- Holds 96 loose 0.2 ml tubes by their rims, so that they can be set into a heated block and lifted out together.
- Tubes: 8 rows of 12 at 9 mm pitch. Their 17 degree cone measures 5.6 mm at the block's top face.
- Datum: the block's top face and middle.
- Rests loose in a frame: pocket 120.8 x 78.6 mm, its ledge 1 mm above the block's face, with an opening of 107.7 x 71.7. The pocket is 4 mm deep.
- The tubes must seat in the block, not hang on the tray.
- Users count wells by eye.
- Load: full tubes, under 100 g; tubes that the lid has wedged take about 2 N each to pull free (estimate).
- Block to 99 °C, heated lid at 105 °C above; wiped with ethanol; autoclaved empty at 121 °C.
- Yearly need: 1,500.

Polycarbonate keeps its shape at 121 °C in the autoclave and beside the hot lid, and a flat plate with 96 holes is a simple moulding.

The plate is 120 x 77.8 mm, which leaves 0.4 mm a side in the pocket, so it drops in and lifts out freely. At 1.5 mm thick its top lies 2.5 mm above the block. If the tube's cone runs on to there it measures 5.6 + 2 x 2.5 x tan 8.5° = 6.35 mm. Holes of 6.4 mm would leave the tubes only 0.025 mm a side, and that is too little. From 20 to 95 °C the polycarbonate outgrows the aluminium block by 42 x 10^-6 x 75 x 58.7 = 0.18 mm at the corner holes, so tubes there would bind on the tray instead of seating in the block. The holes are therefore 6.9 mm, 0.28 mm a side, of which about 0.1 mm is left when hot. Before the tray is made, the tubes' rims must be measured to be sure that they are wider than the holes. The holes leave webs of 2.1 mm, plenty for under 100 g. Tubes that the lid has wedged pull far harder, up to 96 x 2 = 192 N if all hold at once; whether the plate takes that pull is to be tested.

Fine ribs, 0.5 mm wide and 0.25 mm high, mark the wells off in squares of four, so that a row or column can be found without counting each hole. With the ribs alone the tray would look the same when turned half round, so the count could start from the wrong corner and samples be mixed up. A raised "A1", 3 mm tall and 0.25 mm high, therefore stands beside the corner hole at the rear left. The pocket still takes the tray either way round, but a turned tray shows the mark upside down at the front right.

CAD program (CadQuery, mm):

```python
"""Tube tray. z = 0 is its underside, 1 mm above the block's top face."""

from math import radians, tan
import cadquery as cq

WELL_PITCH = 9
SMALL_GRID = (12, 8)
RACK_WALL = 1.5
RACK_L = 124
RACK_W = 81.8
TRAY_T = 1.5


def lean(height, angle):
    return abs(height) * tan(radians(angle))


def rib(length, width, root, end, draft, r):
    """A drafted rib or pocket along z, length x width at its free end."""
    more = lean(end - root, draft)
    foot = cq.Sketch().rect(length + 2 * more, width + 2 * more).vertices().fillet(r + more)
    tip = cq.Sketch().rect(length, width).vertices().fillet(r)
    return (
        cq.Workplane("XY")
        .placeSketch(foot.moved(cq.Location((0, 0, root))), tip.moved(cq.Location((0, 0, end))))
        .loft(ruled=True)
    )


# pitch 9, under the rim of a 0.2 ml tube; wide enough for its cone when the hot tray outgrows the block
wells = cq.Workplane("XY").rarray(WELL_PITCH, WELL_PITCH, *SMALL_GRID).circle(3.45).extrude(TRAY_T)

tray = rib(RACK_L - 2 * RACK_WALL - 1, RACK_W - 2 * RACK_WALL - 1, 0, TRAY_T, 1, 1).cut(wells)

# fine ribs mark off the wells in fours
top = cq.Workplane("XY", origin=(0, 0, TRAY_T))
tray = tray.union(top.rarray(2 * WELL_PITCH, 1, 5, 1).rect(0.5, RACK_W - 7).extrude(0.25))
top = cq.Workplane("XY", origin=(0, 0, TRAY_T))
tray = tray.union(top.rarray(1, 2 * WELL_PITCH, 1, 3).rect(RACK_L - 7, 0.5).extrude(0.25))

# a raised "A1" beside the rear left hole (-x, +y): the A, its counter, the 1
mark = (
    cq.Workplane("XY", origin=(-58.5, 30, TRAY_T))
    .polyline([(0, 0), (0.5, 0), (0.7, 0.6), (1.8, 0.6), (2, 0), (2.5, 0), (1.5, 3), (1, 3)]).close()
    .polyline([(0.87, 1.1), (1.63, 1.1), (1.25, 2.25)]).close()
    .polyline([(3.5, 0), (4, 0), (4, 3), (3.5, 3), (2.9, 2.6), (2.9, 2.1), (3.5, 2.5)]).close()
    .extrude(0.25)
)
tray = tray.union(mark)

result = tray
```
